A worm drive's aluminium block swings 6 degrees by hand about a vertical steel pin and is lifted off it before each bake; we need the lower bearing between the two, 40 a year. From the floor of a recess 25 mm across and 3.5 mm deep in the block's underside, an 18 H7 hole goes up 23.5 mm, broken into from 12 mm up by a shaft's 24 mm cross bore, the pin measures 15.98 mm up to a height of 15 mm, and the pin's 24 mm collar lies 3 mm below, carrying a 16 x 22 mm shim picked between 0.1 and 1 mm; the finished bore must be 16 H7 and in line with a second bearing above. A jam loads it with about 2.2 kN sideways and 0.4 kN downward, and on its way on and off the pin it must pass a gear wheel 207.5 mm across, whose axis is 114.9 mm from the pin's.

One piece has to guide the block sideways and carry it on the collar, so this is a flanged bush. It is turned from CuSn12, which slides well on the steel pin. The bore bears over 14.2 mm, so a jam gives 2200 N / (16 x 14.2 mm) = 10 MPa, which is little for this bronze.

The flange is 20 mm across. The wheel leaves 114.9 - 103.75 = 11.2 mm beside the pin's axis, so a 24 mm flange would catch on the teeth. At 2.5 mm thick it leaves 0.5 mm above the collar, near the middle of the shim range, so the block's height can be corrected both ways.

The seat is 18.04 mm, a press fit in the block, with a 20 degree lead-in 1.2 mm long to start it straight. After pressing, the bore is to be reamed to 16 H7 together with the upper bearing, to bring the two in line. Pressing closes the bore by about 0.02 mm, so a 16.02 mm bore would end at about 16 mm and leave the reamer at most 0.02 mm to cut, where it needs about 0.2 mm to correct the line. The bore is therefore turned to 15.8 mm, which closes to about 15.78 mm and leaves 0.22 mm. The upper bearing needs the same stock: its designer is asked to turn its bore to 14.8 mm, for a finished 15 H7.

The part in build123d (millimetres):

```python
"""Thrust bush. Carries the block on the pin's collar; its flange is small enough to pass the wheel.
Drawn upside down: z = 0 is the floor of the block's recess, and +z points down to the collar"""

from math import radians, tan
from build123d import *

EDGE = 0.4
LEAD_IN = 1.2
LEAD_ANGLE = 20
LEAD_STEP = LEAD_IN * tan(radians(LEAD_ANGLE))
RING_GAP = 0.3  # chamfer of the bore, at the end away from the flange
BUSH_FLANGE_T = 2.5
BUSH_L = 12
THRUST_BORE = 16
THRUST_D = 18
THRUST_FLANGE_D = 20
PRESS = 0.04
REAM_STOCK = 0.2  # left in the bore, which is reamed to THRUST_BORE after pressing


def section_z(points, datum=0):
    """Half section (radius, level) of a ring whose origin lies at the level datum."""
    with BuildSketch(Plane.XZ) as half:
        Polygon(*[(r, z - datum) for r, z in points], align=None)
    return half.sketch


bore_d = THRUST_BORE
seat_d = THRUST_D
flange_d = THRUST_FLANGE_D

bore, r, flange = (bore_d - REAM_STOCK) / 2, (seat_d + PRESS) / 2, flange_d / 2
with BuildPart() as bush:
    revolve(section_z([(bore, RING_GAP - BUSH_L), (bore + RING_GAP, -BUSH_L), (r - LEAD_STEP, -BUSH_L), (r, LEAD_IN - BUSH_L), (r, 0), (flange, 0),
                       (flange, BUSH_FLANGE_T - EDGE), (flange - EDGE, BUSH_FLANGE_T), (bore, BUSH_FLANGE_T)]), Axis.Z)

result = bush.part
```
